- Job: hang the front end of a quadcopter's battery tray from two rails, along which the tray slides for trim.
- Datum: midway between the rails' axes, which are 72 mm apart.
- Each rail carries a rubber bush with a 13.5 mm body, 8 mm long between 15.5 mm flanges.
- The tray's top face lies 45.5 mm below the rails' axes. M3 screws come up through it 29.5 mm to each side, with lock nuts above.
- A second hanger at the tray's rear carries the other half of the 490 g pack.
- Worst load: a 13 g landing, 31 N down on this piece.
- Low mass matters. Outdoors, dry.
- 1,000 a year.

The load is small and the shape is an open frame, so I mould it in glass-filled nylon. It is 8 mm thick, the length between the bush flanges.

Two eyes with 2 mm walls hold the bushes. A 2 mm top bar joins them, 2 mm posts drop to the tray, and a 2.5 mm bar lies on it. One large window replaces the middle, with slanted upper corners that brace posts and eyes. The same window gives room for the nuts.

Each post carries 16 N on about 16 mm², or 1 MPa. The screws pull 7 mm inside the posts' middles, so bar and posts bend as well. The lower bar is weakest at the screw holes: 16 N × 7 mm over 4.7 mm³ is 24 MPa at most. A post that took all of that moment, over 5.3 mm³, would see 21 MPa more. Both are low for this nylon.

The mould parts at mid-thickness and opens along the rails, with 1° of draft each way. Foot and eyes have none, so tray and bushes seat squarely. The two screw holes run across that opening, so they are drilled in a jig after moulding.

CAD program (build123d, mm):

```python
"""Tray yoke. y runs along the rails and z up; the datum midway between the rails' axes lies at z = RAIL_Z."""

from build123d import *

DRAFT = 1  # degrees, on mouldings
M3_CLEAR = 3.2
LOW = (Align.CENTER, Align.CENTER, Align.MIN)
HIGH = (Align.CENTER, Align.CENTER, Align.MAX)
PLATE_T = 1.5
LEG_T = 8
RAIL_X = 36
RAIL_Z = 188
EYE_D = 13.5
EYE_WALL = 2
YOKE_BAR = 2.5
TRAY_Z = 141
TRAY_SCREW_X = 29.5


def both(points):
    """An outline from its right half."""
    return points + [(-x, y) for x, y in reversed(points) if x]


def outline(points, radius=0, plane=Plane.XY):
    """A polygon with round corners, as a sketch on a plane."""
    turning = sum(a[0] * b[1] - a[1] * b[0] for a, b in zip(points, points[1:] + points[:1]))
    with BuildSketch(plane) as sketch:
        Polygon(*(points if turning > 0 else points[::-1]), align=None)
        if radius:
            fillet(sketch.vertices(), radius)
    return sketch.sketch


def drafted(sketch, start, depth):
    """A sketch on XZ, drawn out with draft from y = start, and its mirror image."""
    with BuildPart() as pair:
        extrude(Pos(0, start, 0) * sketch, amount=depth, dir=(0, 1, 0))
        draft(pair.faces().filter_by(Plane.XZ, reverse=True), Plane((0, start, 0), z_dir=(0, 1, 0)), DRAFT)
        mirror(about=Plane.XZ)
    return pair.part


def slab(sketch):
    return drafted(sketch, 0, LEG_T / 2)


def pocket(sketch, floor):
    """Two pockets, one from each face of a slab, down to a web (none if floor is 0)."""
    return drafted(sketch, -LEG_T / 2, (LEG_T - floor) / 2)


def yoke(half, foot, screws, windows):
    """A bridge from rail to rail whose foot, at that height, is screwed to a plate."""
    with BuildSketch(Plane.XZ) as shape:
        add(outline(both(half)))
        with Locations((RAIL_X, RAIL_Z), (-RAIL_X, RAIL_Z)):
            Circle(EYE_D / 2 + EYE_WALL)
    with BuildPart() as bridge:
        add(slab(shape.sketch))
        with Locations((0, 0, foot)):
            Box(4 * RAIL_X, 2 * LEG_T, 2, align=HIGH, mode=Mode.SUBTRACT)
        for window in windows:
            add(pocket(window, 0), mode=Mode.SUBTRACT)
        with Locations((RAIL_X, 0, RAIL_Z), (-RAIL_X, 0, RAIL_Z)):
            Cylinder(EYE_D / 2, 2 * LEG_T, rotation=(90, 0, 0), mode=Mode.SUBTRACT)
        with Locations(*[(x, 0, foot) for x in screws]):
            Cylinder(M3_CLEAR / 2, YOKE_BAR + 0.2, align=LOW, mode=Mode.SUBTRACT)
    return bridge.part


foot, bar = TRAY_Z + PLATE_T, RAIL_Z - 3
window = outline(both([(RAIL_X - 0.5, foot + YOKE_BAR - 0.07), (RAIL_X - 0.5, RAIL_Z - 10), (RAIL_X - 9, bar - 2)]), 1.5, Plane.XZ)

result = yoke([(RAIL_X + 1.5, foot - 1), (RAIL_X + 1.5, bar)], foot, (TRAY_SCREW_X, -TRAY_SCREW_X), [window])
```
